The spray tank of our quadcopter needs a lid that a gloved hand can open and close many times a day.

The tank's neck has an outside buttress thread, S100 x 8, and stands 24 mm above the tank's roof. Its opening is 82 mm. Both neck and thread are rotation-moulded, so expect them to vary. A foam ring, 88 mm inside, 103 mm outside and 3 mm thick, seals on the lip; it should be squeezed to 2 mm and stay in the lid when that comes off. Inside the ring, the rim of the filler basket lies on the lip, 87.2 mm across and 1.5 mm high. As the tank empties, air must enter through a bought rubber valve that snaps into a 4 mm hole in a 3 mm wall and reaches 9 mm below the wall's top.

There is 100 mm free above the neck. Tank pressure stays under 0.02 bar. Pesticides and fertilisers will splash it. 1,200 a year.

Polypropylene resists the chemicals and moulds well with a thread, so the cap is one injection moulding. Its thread comes off an unscrewing core.

The bore behind the thread is 102 mm, 2 mm over the neck's nominal size, because the rotation-moulded neck will vary. The pressure lifts the lid with only about 12 N, over the foam's 88 mm bore. The foam itself pushes harder: squeezed by a third, at some 0.06 N/mm² on the 1,770 mm² of lip under it, it gives about 100 N. For a coarse thread of this size that is still little. The foam ring, 103 mm outside, presses into that bore and stays there.

The skirt is 21 mm deep. With the foam squeezed to 2 mm it ends 5 mm above the tank's roof, so the lid tightens on its seal and never on the tank. The underside of its roof then clears the basket's rim by 0.5 mm.

For wet gloves, twelve ribs, 3 mm wide, stand out to 116 mm across. In the middle the roof rises 5 mm into a small dome with the 4 mm valve hole. The dome keeps the 3 mm wall the valve needs and lifts the valve clear of liquid lying on the lid.

The model, in CadQuery:

```python
"""Filler cap. Its thread comes off an unscrewing core; the vent valve sits in the middle. z = 0 is the underside of its roof."""

import cadquery as cq

NECK_D = 100

CAP_WALL = 3
CAP_SKIRT = 21
CAP_BORE = NECK_D + 2  # over the thread's root: room for what the two mouldings scatter
VENT_D = 4
VENT_Z = CAP_WALL + 5

r = CAP_BORE / 2
cap = (
    cq.Workplane("XZ")
    .polyline([(r + 0.8, -CAP_SKIRT), (r + 3.6, -CAP_SKIRT), (r + 3.1, CAP_WALL), (13, CAP_WALL), (12, VENT_Z), (VENT_D / 2, VENT_Z),
               (VENT_D / 2, VENT_Z - CAP_WALL), (9.2, VENT_Z - CAP_WALL), (10, 0), (r, 0), (r + 0.2, 1 - CAP_SKIRT)])
    .close()
    .revolve(360, (0, 0), (0, 1))
    .edges(cq.selectors.RadiusNthSelector(-2))  # rim of the roof
    .fillet(3)
    .faces(">Z")
    .edges(cq.selectors.RadiusNthSelector(-1))  # rim of the vent's boss
    .fillet(2)
)

# grip ribs
rib = (
    cq.Workplane("XY", origin=(r + 4.5, 0, -CAP_SKIRT))
    .placeSketch(cq.Sketch().rect(5, 3).vertices().fillet(0.8))
    .extrude(CAP_SKIRT, taper=1)
)
for i in range(12):
    cap = cap.union(rib.rotate((0, 0, 0), (0, 0, 1), i * 30))

result = cap
```
